Shield for the front end of a saw head's tilt bearing, against slurry and stone chips.

- Datum: the tilt axis, and the front face of the steel body plate it passes through.
- The bearing's end is a 160 mm disc. Its screw heads stand 33.5 mm in front of the plate. The body, with the cover on it, turns ±13° about it.
- Two M8 tapped bosses, 40 mm tall, stand on the plate's centre line, 240 mm below the axis and 190 mm above it.
- Hydraulic cylinders sweep across in front; their backs come to 61 mm from the plate.
- The plate reaches about 230 mm to each side at the axis and about 170 mm at 270 mm below it. Between those two heights the cover must not stick out past it.
- A fork begins 257 mm above the axis.
- It comes off for inspection. Six are needed a year.

Only 27 mm is free between the bearing's screw heads and the passing cylinders, so the front has to be flat and thin. I use 3 mm S235 sheet, laser-cut and folded. On the bosses it lies 40 to 43 mm from the plate: 6.5 mm clear of the screw heads and 18 mm behind the cylinders.

The flat is 220 mm wide, which covers the 160 mm disc. A facet on each side folds back by 21° and, level with the axis, ends just under 1 mm from the plate, so that chips can't fly straight in at the bearing from the side. These two bends also stiffen the sheet.

From below and above the facets don't stop them: the bottom and top edges stand open, 40 mm from the plate, and the tapered ends of the facets up to 35 mm. A lip along the bottom would leave the top open. So the cover's back has a ring centred on the tilt axis, rolled from 32 x 3 mm strip to 200 mm inside and welded to the flat after folding. It passes the disc with 20 mm to spare all round, and leaves 8 mm at the plate for slurry to run out.

To come off, the cover must first move 32 mm forward, so that the ring passes the 40 mm lower boss. Cylinders in front of it leave only 18 mm. For inspection the saw head's arms are therefore opened fully and the machine is stopped: the cylinders then cross only the cover's top corners, and leave 40 mm there.

Over the facets the cover is 425 mm wide at the axis, inside the plate. Lower down they narrow with the plate's outline, except at the very bottom, where the corners stand about 40 mm past it. They taper towards the top as well. The cover is 590 mm tall and stops 12 mm below the fork. Two 9 mm holes take its M8 screws.

CAD program (build123d, mm):

```python
"""Nose cover. A shield over the tilt bearing, with a facet to each side and a ring behind; y runs back from the cover's front, z up.

The tilt axis lies at x = 0, z = 1300, and the body plate's front face at y = 43.
"""

from math import cos, radians, sin, tan
from build123d import *

SHEET, BEND_R = 3, 4  # guards
NOSE_COVER_FLAT = 110
NOSE_COVER_FACET = 21
NOSE_COVER_BOLTS = (1060, 1490)
TILT_Z, RING_BORE, RING_H = 1300, 200, 32  # the ring ends 8 short of the body plate, so that slurry runs out


def turned(point, angle, about=(0, 0)):
    """A point of a plane, turned counter-clockwise, then moved to about."""
    c, s = cos(radians(angle)), sin(radians(angle))
    return about[0] + point[0] * c - point[1] * s, about[1] + point[0] * s + point[1] * c


def rounded(corners):
    """The face inside corners (x, y) or (x, y, radius)."""
    bends = []
    for k, corner in enumerate(corners):
        here, before, after = (Vector(*p[:2]) for p in (corner, corners[k - 1], corners[(k + 1) % len(corners)]))
        radius = corner[2] if len(corner) > 2 else 0
        a, b = (before - here).normalized(), (after - here).normalized()
        half = radians(a.get_angle(b)) / 2
        reach, sag = radius / tan(half), radius / sin(half) - radius
        bends.append((here + a * reach, here + (a + b).normalized() * sag, here + b * reach) if radius else (here,))
    edges = []
    for bend, following in zip(bends, bends[1:] + bends[:1]):
        if len(bend) == 3:
            edges.append(Edge.make_three_point_arc(*bend))
        if (bend[-1] - following[0]).length > 1e-6:
            edges.append(Edge.make_line(bend[-1], following[0]))
    face = Face(Wire(edges))
    return face if face.normal_at().Z > 0 else -face


def both_sides(half):
    """Corners of a symmetric outline from those of its right half, bottom to top."""
    return half + [(-x, *rest) for x, *rest in reversed(half) if x]


def drill(diameter, plane, points, depth):
    """Holes in the open part, from a plane against its normal."""
    with Locations(*[plane.location * Pos(x, y, -depth / 2) for x, y in points]):
        Cylinder(diameter / 2, depth, mode=Mode.SUBTRACT)


def prism(corners, plane, limits, mode=Mode.ADD):
    """An outline on a plane, extruded between two distances from it, in the open part."""
    extrude(plane.offset(limits[0]) * rounded(corners), amount=limits[1] - limits[0], dir=plane.z_dir, mode=mode)


def trough_section(half_floor, side, angle, thickness, radius, brim=0):
    """A floor along x at y = 0..thickness, both sides bent up by angle; with a brim, they are bent level again and run on to that x."""
    inset = thickness * tan(radians(angle / 2))
    x, y = turned((side, 0), angle, (half_floor, 0))
    end = ([(x, y, radius), (brim, y), (brim, y + thickness), (x - inset, y + thickness, radius + thickness)] if brim
           else [(x, y), turned((side, thickness), angle, (half_floor, 0))])
    return rounded(both_sides([(half_floor, 0, radius + thickness), *end, (half_floor - inset, thickness, radius)]))


with BuildPart() as cover:
    extrude(Pos(0, 0, 955) * trough_section(NOSE_COVER_FLAT, 110, NOSE_COVER_FACET, SHEET, BEND_R), amount=590)
    for s in (1, -1):
        facet = Plane((s * NOSE_COVER_FLAT, 0, 0), x_dir=(s * cos(radians(NOSE_COVER_FACET)), sin(radians(NOSE_COVER_FACET)), 0),
                      z_dir=(sin(radians(NOSE_COVER_FACET)), -s * cos(radians(NOSE_COVER_FACET)), 0))
        prism([(14, 950), (14, 955), (62, 1030), (110, 1260), (120, 1260), (120, 950)], facet, (-6, 6), Mode.SUBTRACT)
        prism([(14, 1550), (14, 1545), (110, 1350), (120, 1350), (120, 1550)], facet, (-6, 6), Mode.SUBTRACT)
    drill(9, Plane.XZ, [(0, z) for z in NOSE_COVER_BOLTS], SHEET)
    with BuildSketch(Plane((0, SHEET, TILT_Z), z_dir=(0, 1, 0))):  # rolled strip, welded on after folding; keeps chips off the bearing's end
        Circle(RING_BORE / 2 + SHEET)
        Circle(RING_BORE / 2, mode=Mode.SUBTRACT)
    extrude(amount=RING_H)

result = cover.part
```
